The left wall of a machine's bridge housing joins all covers there; 120 a year. Sizes run back from its front face and up from the floor. It stands on a deck at 635. Outside lies a cheek, from 80 to 1,492 up, screwed at 18 and 327 back (786 and 1,372 up) and 140 back (741 and 831 up); 2 inside the cheek's face is a column with M4 threads at 195 and 245 back, 690 and 860 up. In front, 15 in from the outside, come a cover (915, 1,160), a mirror (940, 1,117) and a rack (1,225, 1,320, 1,420) that hangs 110 N, 120 ahead; behind, at 343.5, a plate (670, 870) and a hood (950, 1,190, 1,420), whose top lies at 1,450.5. A hose guard joins inside, and hands must reach a drive at 85 to 237 back, 960 to 1,270 up.

Covers arrive from the front, the back and the outside, so the wall is a channel: a web with a 30 wide flange in front and a 25 wide one behind. I use 2 mm DC01, which just fills the space between column and cheek, laser-cut, bent and powder coated.

The front flange ends at 1,450.5, so that the hood's top lies on it. The web goes on to 1,492 to back the cheek.

Nine M4 clinch nuts in the flanges take cover, mirror, plate and hood from outside. The rack is screwed from within, through three plain holes. Its load pulls on the top screw with about 110 x 120 / 195 = 68 N, little for a folded edge. Holes of 5.5 for M4 screws absorb the scatter of welded neighbours.

A window of 152 x 310 with rounded corners gives access to the drive.

CAD program (FreeCAD, mm):

```python
"""Left wall."""

import math
import FreeCAD as App
import Part
from FreeCAD import Vector

RIGHT, FRONT, BACK = Vector(1, 0, 0), Vector(0, -1, 0), Vector(0, 1, 0)
SIDES = (-1, 1)


def both(*values):
    """Each value on either side of 0."""
    return sorted(side * value for value in values for side in SIDES)


def grid(xs, ys, zs):
    """All points with these coordinates; a single number stands for itself."""
    xs, ys, zs = (v if isinstance(v, (list, tuple)) else [v] for v in (xs, ys, zs))
    return [Vector(x, y, z) for x in xs for y in ys for z in zs]


THIN = 1.5
THICK = 2
LOOSE = {3: 4, 4: 5.5, 5: 6.6}  # holes in covers, which take up the scatter of bent and welded parts
CLINCH = {3: (4.2, 6.3, 1.5), 4: (5.4, 7.9, 2)}  # self-clinching nuts: shank, body, height
HALF = 500
DEPTH = 950
SKIRT_Z, DECK_Z = 80, 635
BRIDGE_Y = 825
WALL_SCREW_YS, WALL_SCREW_ZS = both(25), (690, 860)
FACE_Y = 605
POST_W, REAR_FLANGE = 30, 25
CHEEK_Z = (SKIRT_Z, 1492)
CHEEK_MID = sum(CHEEK_Z) / 2
CHEEK_SCREW_Y = 18
CHEEK_SCREW_ZS = (-586, 0, 586)
CHEEK_TAB_SCREWS = grid(0, 140, both(45))
WALL_WAY = ((766, 1115), (152, 310))  # the ends of the X drive and its chain are reached here with a cheek off
POST_X = 485
COVER_SCREW_ZS, MIRROR_SCREW_ZS = (915, 1160), (940, 1117)
TUNNEL_SCREW_ZS, HOOD_SCREW_ZS, RACK_SCREW_ZS = (670, 870), (950, 1190, 1420), (1225, 1320, 1420)
WALL_BACK = DEPTH - THIN - FACE_Y
RACK_TOP = 1452


def drill(shape, points, way, d, depth):
    """Holes from the points along way."""
    return shape.cut([Part.makeCylinder(d / 2, depth, point, way) for point in points])


def loose(shape, points, way, m, depth):
    return drill(shape, points, way, LOOSE[m], depth)


def fold(width, length, t, span):
    """Sheet bent at the origin, with a flange along x and a web along y, over a span of z."""
    z, r = min(span), 2 * t
    outer = r - r * math.sqrt(0.5)
    inner = r - t * math.sqrt(0.5)
    points = [Vector(r, 0, z), Vector(width, 0, z), Vector(width, t, z), Vector(r, t, z)]
    ends = [Vector(t, r, z), Vector(t, length, z), Vector(0, length, z), Vector(0, r, z)]
    edges = Part.makePolygon(points).Edges
    edges.append(Part.Arc(points[-1], Vector(inner, inner, z), ends[0]).toShape())
    edges += Part.makePolygon(ends).Edges
    edges.append(Part.Arc(ends[-1], Vector(outer, outer, z), points[0]).toShape())
    return Part.Face(Part.Wire(edges)).extrude(Vector(0, 0, abs(span[1] - span[0])))


back, top, inward = WALL_BACK, RACK_TOP - THIN, RIGHT
front_fold = fold(POST_W, back / 2, THICK, (DECK_Z, top))
rear_fold = fold(REAR_FLANGE, back / 2, THICK, (DECK_Z, top - THICK)).mirror(Vector(0, back / 2, 0), BACK)
web = Part.makeBox(THICK, back - 4 * THICK, CHEEK_Z[1] - DECK_Z, Vector(0, 2 * THICK, DECK_Z))
wall = front_fold.multiFuse([rear_fold, web]).removeSplitter()

x = HALF - POST_X
wall = drill(wall, grid(x, 0, COVER_SCREW_ZS + MIRROR_SCREW_ZS), BACK, CLINCH[4][0], THICK)
wall = drill(wall, grid(x, back, TUNNEL_SCREW_ZS + HOOD_SCREW_ZS), FRONT, CLINCH[4][0], THICK)
wall = loose(wall, grid(x, 0, RACK_SCREW_ZS), BACK, 4, THICK)
wall = loose(wall, grid(0, [BRIDGE_Y - FACE_Y + y for y in WALL_SCREW_YS], WALL_SCREW_ZS), inward, 4, THICK)
wall = loose(wall, grid(0, (CHEEK_SCREW_Y, DEPTH - FACE_Y - CHEEK_SCREW_Y), [CHEEK_MID + z for z in CHEEK_SCREW_ZS[1:]]), inward, 4, THICK)
wall = loose(wall, [point + Vector(0, 0, CHEEK_MID) for point in CHEEK_TAB_SCREWS], inward, 4, THICK)

(y, z), size = WALL_WAY
window = Part.makeBox(THICK, *size, Vector(0, y - FACE_Y - size[0] / 2, z - size[1] / 2))
window = window.makeFillet(8, [e for e in window.Edges if e.BoundBox.XLength > THICK / 2])
wall = wall.cut(window)

result = wall
Part.show(result)
```
